The upper arm of a robot turns in the fork of the lower arm on two stub shafts. Please design the left one, which goes in from outside when both arms are in place.

All distances are from the arms' mid-plane outward. The upper arm's hub ends in a flat face at 82 mm. Behind it are a 42 mm bore, 17 deep, and then an M36×2 thread to 30 mm. In the lower arm a 70 × 85 × 8 lip seal, already fitted, sits from 90.5 to 98.5. A taper roller bearing, 50 × 80 × 20, follows from 104 to 124, its outer ring resting at 104. A 10 mm spacer ring and an M50×1.5 lock nut, 11 wide, set its play.

The bearing loads the shaft with up to 28 kN across, reversing over millions of cycles. It must not work loose. 300 a year.

A taper roller bearing loads its shaft at its pressure centre, here about 18 mm outward of the outer ring's seat, at 122 mm. That is 40 mm outside the hub face, and bends the joint by 28 × 0.040 = 1.12 kNm. A thread alone would work loose under that, so a wide collar is drawn against the hub.

The collar is 70 mm across and touches the hub between 43.6 and 66 mm diameter. Against the bending it stays shut while the thread pulls with more than 1.12 kNm / 11.9 mm = 94 kN. The bearing's tapers also push the shaft outward, with about 28 / (2 × 1.4) = 10 kN, so the thread must keep 104 kN. Tighten the shaft to 1200 Nm, with medium-strength threadlocker and a spanner made for that torque: this gives about 200 kN at a friction of 0.12, and still 150 kN at 0.16, which leaves room for settling. The spanner presses the flats with about 500 MPa at their edges; 42CrMo4, quenched and tempered, yields at 650 MPa in this size. If the 42 mm pilot bore all the bending, it would see about 155 MPa. 42CrMo4 carries that once, but not surely over millions of cycles at the corner of the collar, so the collar must stay shut.

The collar's rim is ground, as the lip seal runs on it. A 5 mm cone on its inner edge leads it through the fitted seal.

The bearing seat is 50.02 mm. The shoulder behind it ends at 103, 1 mm short of the bearing, so the nut alone sets the play. Beyond the M50 thread a 44 mm end has two flats, 27 across and 12 long, for the spanner. The shaft is turned, the flats are milled, and the seats ground.

The model, in build123d:

```python
"""Left elbow shaft."""

import math
from collections import namedtuple
from build123d import *

SIDES = (1, -1)
CORNERS = [(1, 1), (-1, 1), (-1, -1), (1, -1)]
Eye = namedtuple("Eye", "x y r")  # an arc of an outline, about this centre
Step = namedtuple("Step", "d to pitch lead", defaults=(0, 0))  # a turned diameter that ends at z = to; lead: the length of a cone that takes a seal onto it
Turned = namedtuple("Turned", "start steps bores", defaults=((),))
Bearing = namedtuple("Bearing", "name bore d width taper grams")
EDGE = 0.5
TIGHT = 0.02
SLIP = 0.04
SEAL_RAMP = 0.4  # the rise of a lead-in for a seal, 22 degrees (ISO 6194)
ELBOW_BEARING = Bearing("taper roller bearing 32010 X, 50x80x20", 50, 80, 20, 2.5, 370)
ELBOW_SEAT = 104
ELBOW_COLLAR = 70
HUB_IN = 30
HUB_OUT = 82
ELBOW_THREAD = (36, 2)
ELBOW_PILOT = (42, 17)
ELBOW_NUT_Z = 134
ELBOW_STUB = [Step(ELBOW_THREAD[0], 61, ELBOW_THREAD[1]), Step(ELBOW_THREAD[0] - 3, 66), Step(ELBOW_PILOT[0] - SLIP, HUB_OUT), Step(ELBOW_COLLAR, ELBOW_SEAT - 4, lead=5), Step(56, ELBOW_SEAT - 1),
              Step(ELBOW_BEARING.bore + TIGHT, ELBOW_NUT_Z - 4), Step(47.6, ELBOW_NUT_Z), Step(50, 147, 1.5)]
LEFT_ELBOW_SHAFT = Turned(HUB_IN + 2, [*ELBOW_STUB, Step(44, 160)])
SHAFT_FLATS = (27, 12)


def outline(corners):
    """A face from corners (x, y), rounded corners (x, y, r) and Eyes, counter-clockwise."""
    def tangent(a, b):
        ra, rb = (c.r if isinstance(c, Eye) else 0 for c in (a, b))
        p, q = Vector(*a[:2]), Vector(*b[:2])
        out = (q - p).normalized().rotate(Axis.Z, -math.degrees(math.acos((ra - rb) / (q - p).length)))
        return p + out * ra, q + out * rb

    lines = [tangent(a, b) for a, b in zip(corners, [*corners[1:], corners[0]])]
    turns = []
    for corner, (before, p), (q, after) in zip(corners, [lines[-1], *lines], lines):
        u, v = (p - before).normalized(), (after - q).normalized()
        if isinstance(corner, Eye):
            centre, sweep = Vector(*corner[:2]), math.degrees(math.atan2(u.cross(v).Z, u.dot(v))) % 360
            turns.append((p, centre + (p - centre).rotate(Axis.Z, sweep / 2), q))
        elif len(corner) > 2 and corner[2]:
            half = math.radians(u.get_angle(v)) / 2
            back = corner[2] * math.tan(half)
            turns.append((p - u * back, p + (v - u).normalized() * corner[2] * (1 / math.cos(half) - 1), p + v * back))
        else:
            turns.append((p,))
    edges = []
    for turn, following in zip(turns, [*turns[1:], turns[0]]):
        if len(turn) == 3:
            edges.append(Edge.make_three_point_arc(*turn))
        edges.append(Edge.make_line(turn[-1], following[0]))
    return Face(Wire(edges))


def oblong(w, h, r=0, x=0, y=0):
    return [(x + a * w / 2, y + b * h / 2, r) for a, b in CORNERS]


def drafted(corners, z0, z1, r, draft):
    """The outline at z0, drawn to z1 with draft; the far edge is rounded by r."""
    face, way = outline(corners), Vector(0, 0, abs(z1 - z0))
    solid = Solid.extrude_taper(face, way, draft) if draft else Solid.extrude(face, way)
    if r:
        solid = solid.fillet(r, solid.faces().sort_by(Axis.Z)[-1].edges())
    return Pos(0, 0, z0) * (solid if z1 > z0 else solid.mirror(Plane.XY))


def pad(corners, z0, z1, r=0, draft=0, on=Plane.XY, mode=Mode.ADD):
    add(on * drafted(corners, z0, z1, r, draft), mode=mode)


def pocket(corners, z0, z1, r=0, draft=0, on=Plane.XY):
    pad(corners, z0, z1, r, draft, on, Mode.SUBTRACT)


def revolved(profile):
    return Solid.revolve(Plane.XZ * outline(profile), 360, Axis.Z)


def spun(profile, on=Plane.XY, mode=Mode.ADD):
    """The profile (radius, z) revolved about the z of a plane."""
    add(on * revolved(profile), mode=mode)


def stepped(start, steps, side=1):
    """The line (radius, z) along turned steps, outside (side 1) or inside (-1), with a chamfer on each edge."""
    points, grooves = [], [0 < k < len(steps) - 1 and side * s.d < min(side * steps[k - 1].d, side * steps[k + 1].d) for k, s in enumerate(steps)]
    for k, step in enumerate(steps):
        r, size = step.d / 2, 0.7 * step.pitch or EDGE
        for z, way, j in ((steps[k - 1].to if k else start, 1, k - 1), (step.to, -1, k + 1)):
            proud = j in (-1, len(steps)) or side * steps[j].d < side * step.d and not grooves[j]
            rise, run = (SEAL_RAMP * step.lead, step.lead) if step.lead and way > 0 else (size, size)
            points += [(r - side * rise, z), (r, z + way * run)][::way] if proud else [(r, z)]
    return points


def turn(piece):
    inside = stepped(piece.start, piece.bores, -1) if piece.bores else [(0, piece.start), (0, piece.steps[-1].to)]
    spun(stepped(piece.start, piece.steps) + inside[::-1])


end = LEFT_ELBOW_SHAFT.steps[-1].to
with BuildPart() as part:
    turn(LEFT_ELBOW_SHAFT)
    for s in SIDES:
        pocket(oblong(60, 20, y=s * (SHAFT_FLATS[0] / 2 + 10)), end - SHAFT_FLATS[1], end)

result = part.part
```
